- Left wall of a table's drawer case; it carries the top and one drawer runner.
- Datum: lower front corner of its inner face; y back, z up.
- Top: lies at z = 135, with cam bolts pointing down at y = 77 and 263 and 8 mm dowel holes at y = 45 and 295, all 7.5 outside the inner face.
- Floor: 15 thick, z = 0 to 15, butts the inner face. Its end has cams at y = 45 and 268, and dowels standing 10 out at y = 77 and 236.
- Legs: their tops lie at z = 0 and reach 6 outside the inner face, under the lower edge, at y = 0 to 25 and 288 to 313.
- Back: y = 325 to 340, with a dowel standing 10 out at z = 111.
- Runner: holes at y = 39, 167 and 263, z = 29, for 3.5 × 14 screws.
- Loads: 200 N from the top. The open drawer, with its load at the front, presses 200 N down at y = 16 and 160 N up at y = 63.
- Outer face on show. Drawer front shuts against y = 0; wall at y = 340.
- 10,000 a year, for heated rooms.

Everything is fixed to this board from inside or above, so the outer face can stay whole. It is MDF, 340 × 135 × 15, sawn, bored, routed to break the edges 0.4 round both faces, sealed and painted white. The edges are drawn sharp.

The top's bolts enter 8 mm holes in the upper edge. Their heads reach cams in 15 mm bores, 34 below that edge and 12 deep, which leaves 3 of board outside. Dowels in holes 20 deep beside them take the shear.

Near the lower edge, two 5 × 12 pilots hold the bolts for the floor's cams, and two 8 × 12 holes take its dowels. They sit 7.5 up, in line with the middle of the floor, so the lower edges finish level. One more dowel hole locates the back.

The runner's three pilots are 2.5 across and 12.5 deep: enough for a 14 mm screw through the runner, with 2.5 of board left.

CAD program (OpenSCAD, mm):

```openscad
// Left side. x = 0 is the middle of its thickness, so the brief's datum lies at x = 7.5.

$fn = 96;

DEPTH = 355;
HEIGHT = 760;
BOARD = 15;
CASE_H = 150;
CASE_D = DEPTH - BOARD;
SIDE_H = CASE_H - BOARD;
BACK_Y = CASE_D - BOARD / 2;
CASE_Z = HEIGHT - CASE_H;
FLOOR_Z = CASE_Z + BOARD;
TOP_CAM_Y = [77, 263];
TOP_DOWEL_Y = [45, 295];
FLOOR_CAM_Y = [45, 268];
FLOOR_DOWEL_Y = [77, 236];
BACK_DOWEL_UP = 96;
RUNNER_H = 24;
RUNNER_Y = 2;
RUNNER_Z = FLOOR_Z + 2;
RUNNER_CASE_HOLES = [37, 165, 261];
DOWEL_D = 8;
DOWEL_L = 30;
DOWEL_IN_FACE = 10;
DOWEL_SPARE = 2;
DOWEL_FACE_HOLE = [DOWEL_D, DOWEL_IN_FACE + DOWEL_SPARE];  // a hole is [diameter, depth]
DOWEL_EDGE_HOLE = [DOWEL_D, DOWEL_L - DOWEL_IN_FACE];  // the dowel is tapped home in the edge
CAM_D = 15;  // 15 mm cam, bored 34 from the edge
CAM_H = 11.5;
CAM_AXIS = 7.5;
CAM_B = 34;
CAM_UNDER = CAM_H - CAM_AXIS + 0.5;  // the bore's floor, below the bolt's axis
PIN_THREAD_L = 11;
PIN_FACE_HOLE = [5, PIN_THREAD_L + 1];
PIN_EDGE_HOLE = [8, CAM_B];
RUNNER_PILOT = [2.5, 12.5];
EPS = 0.01;

function cam_hole(thickness) = [CAM_D, thickness / 2 + CAM_UNDER];

// holes down from z = 0 at each of the points
module holes(points, size) {
    for (p = points)
        translate([p[0], p[1], -size[1]])
            cylinder(d = size[0], h = size[1] + EPS);
}

module side() {
    difference() {
        translate([-BOARD / 2, 0, 0])
            cube([BOARD, CASE_D, SIDE_H]);

        // the inward face: local x is Y, local y is Z
        translate([BOARD / 2, 0, 0])
            rotate([90, 0, 90]) {
                holes([for (y = TOP_CAM_Y) [y, SIDE_H - CAM_B]], cam_hole(BOARD));
                holes([for (y = FLOOR_CAM_Y) [y, BOARD / 2]], PIN_FACE_HOLE);
                holes([for (y = FLOOR_DOWEL_Y) [y, BOARD / 2]], DOWEL_FACE_HOLE);
                holes([[BACK_Y, BOARD + BACK_DOWEL_UP]], DOWEL_FACE_HOLE);
                holes([for (y = RUNNER_CASE_HOLES) [RUNNER_Y + y, RUNNER_Z + RUNNER_H / 2 - CASE_Z]],
                      RUNNER_PILOT);
            }

        // the top edge
        translate([0, 0, SIDE_H]) {
            holes([for (y = TOP_CAM_Y) [0, y]], PIN_EDGE_HOLE);
            holes([for (y = TOP_DOWEL_Y) [0, y]], DOWEL_EDGE_HOLE);
        }
    }
}

side();
```
